Behind a robot's tool flange a crossed-roller bearing turns in a round housing. This part closes the housing: it keeps the bearing in place and the oil from running out along the flange.

- Bearing: outer ring 76 mm across, standing 0.1 proud of the housing's face. The inner ring, up to 68 across, turns and must stay free.
- Housing: 92 mm across, with eight M3 threads, 6 deep, on an 84 circle. An O-ring lies in its face round the bearing.
- The flange passes through with a 65 mm sealing track. Its lip seal is 65 x 76 x 5.
- Load: 10 kg, centred 146 mm in front of the bearing and 100 mm off its axis.
- The joint's zero position has to be readable here. The flange has a line for it, which at zero, seen from the front, stands 11.25° anticlockwise from one of the threads: the one farthest from the bearing of the wrist's tilting joint.
- Coolant outside, oil inside.
- 1,500 a year.

One ring can do all three jobs: clamp, seal carrier and cover. It is turned from 6061-T6 tube, 92 mm across to match the housing and 11 mm thick.

The bore is 70 mm for the first 5 mm. That leaves a land 3 mm wide, 2.5 without its chamfer, which presses on the bearing's outer ring and clears the turning inner one by 1 mm all round. As the ring stands 0.1 proud, the screws nip it tight. Beyond the land the bore opens to 76, 6 mm deep, so the seal sits 1 mm below the outer face.

The load's centre is √(146² + 100²) = 177 mm from the bearing, so it tilts it with up to 98 × 0.177 = 17.3 N m. Over eight screws on 84 mm that is about 4 × 17.3 / (8 × 0.084) = 103 N at the worst one, light for an M3. The heads sink 3.5 mm into the face.

A line engraved between two screws marks the joint's zero, where it meets the flange's. The screws let the cap on in eight positions, 45° apart, and only one of them is right, so the line's place has to be checked against the thread named in the brief when the cap goes on. The flange's line is no check, as the flange turns and can bring it to the cap's in all eight. The cap is painted, but its rear face, the screws' counterbores and the seal's seat stay bare: paint would creep under the nip and the screw heads, and narrow the seat.

The part in CadQuery (millimetres):

```python
"""J6 seal cap. z = 0 is the wrist's centre: the cap lies on the bearing at z = 78, and its outer face is at 89."""

import cadquery as cq

CLEARANCE = {3: 3.4, 4: 4.5, 5: 5.5, 6: 6.6, 8: 9, 10: 11, 12: 13.5}  # ISO 273, medium
COUNTERBORE = {3: 6, 4: 8, 5: 9.5, 6: 11, 8: 15, 10: 19, 12: 20}
LEAD_IN = 0.5  # chamfer on seats, pilots and shaft ends
MARK_W = 1
MARK_DEPTH = 0.5

BOTTOM, SEAL_SEAT, TOP = 78, 83, 89
CAP_R = 92 / 2
BORE_R = 70 / 2
WRIST_SEAL_R = 76 / 2
J6_CAP_SCREWS = 8
SCREW_CIRCLE_R = 84 / 2
J6_ZERO = 11.25  # degrees from a screw to the zero line
MARK_START, MARK_END = 80 / 2, 88 / 2

# (r, z) along the outside and back down the bore, with a chamfer on every edge that stands out
profile = [
    (CAP_R - LEAD_IN, BOTTOM),
    (CAP_R, BOTTOM + LEAD_IN),
    (CAP_R, TOP - LEAD_IN),
    (CAP_R - LEAD_IN, TOP),
    (WRIST_SEAL_R + LEAD_IN, TOP),
    (WRIST_SEAL_R, TOP - LEAD_IN),
    (WRIST_SEAL_R, SEAL_SEAT),
    (BORE_R + LEAD_IN, SEAL_SEAT),
    (BORE_R, SEAL_SEAT - LEAD_IN),
    (BORE_R, BOTTOM + LEAD_IN),
    (BORE_R + LEAD_IN, BOTTOM),
]
cap = cq.Workplane("XZ").polyline(profile).close().revolve(360, (0, 0), (0, 1))

cap = (
    cap.faces(">Z")
    .workplane(origin=(0, 0, TOP))
    .polarArray(SCREW_CIRCLE_R, 0, 360, J6_CAP_SCREWS)
    .cboreHole(CLEARANCE[3], COUNTERBORE[3], 3.5)
)

# an engraved line; two meet across each joint at its zero
result = (
    cap.faces(">Z")
    .workplane(origin=(0, 0, TOP))
    .transformed(rotate=(0, 0, J6_ZERO))
    .center((MARK_START + MARK_END) / 2, 0)
    .slot2D(MARK_END - MARK_START + MARK_W, MARK_W)
    .cutBlind(-MARK_DEPTH)
)
```
